- Needed: 120 a year, two for each gate on a rockbreaker's deck.
- Job: the gate's top and bottom members, which hold its free end post to the hinged upright.
- Datum: hinge axis, x = 0. The upright is a 70 mm square tube with its face at x = 35. The end post is a 45 mm square tube with its near face at x = 1,040. Both faces are flat and parallel.
- The two members lie 955 mm apart, centre to centre. The upper one may not rise more than 22.5 mm above its centre line, where the underside of the gate's upper hinge lug lies.
- Load: a fitter puts 1,000 N on the end post, downward. Neglect the two thin rods between the members.
- Rain and stone dust.

With both ends welded, the two rails and the uprights act as a frame. Each rail takes half the load, 500 N, and bends most at its ends: 500 × 1.005 / 2 = 251 N m.

Square tube, 45 x 45 x 4 mm, has a section modulus of about 7,400 mm³ with its rounded corners, so the stress is about 34 MPa. Mild steel S235 has plenty in hand.

The 45 mm size matches the end post, so their sides lie flush. On the wider upright it leaves room each side for a fillet weld. It also keeps the upper rail's top 22.5 mm above its centre line.

Both ends are cut square, because the faces they meet are flat and parallel. That leaves one saw length, 1,005 mm, with no holes and no right or wrong way round.

CAD program (CadQuery, mm):

```python
"""Gate rail, drawn along z. Its end at z = 0 meets the hinged upright, 35 from the hinge axis."""

import cadquery as cq

RAIL = 45
RAIL_WALL = 3
RAIL_LINE = 985
GATE_PIVOT = (77.5, RAIL_LINE + RAIL)
GATE_STILE = 70
GATE_RAIL_L = GATE_PIVOT[0] + RAIL_LINE - (GATE_STILE + RAIL) / 2
width = RAIL
height = RAIL
wall = RAIL_WALL + 1
length = GATE_RAIL_L

bore = (
    cq.Workplane("XY")
    .rect(width - 2 * wall, height - 2 * wall)
    .extrude(length)
    .edges("|Z")
    .fillet(wall)
)

result = (
    cq.Workplane("XY")
    .rect(width, height)
    .extrude(length)
    .edges("|Z")
    .fillet(2 * wall)
    .cut(bore)
)
```
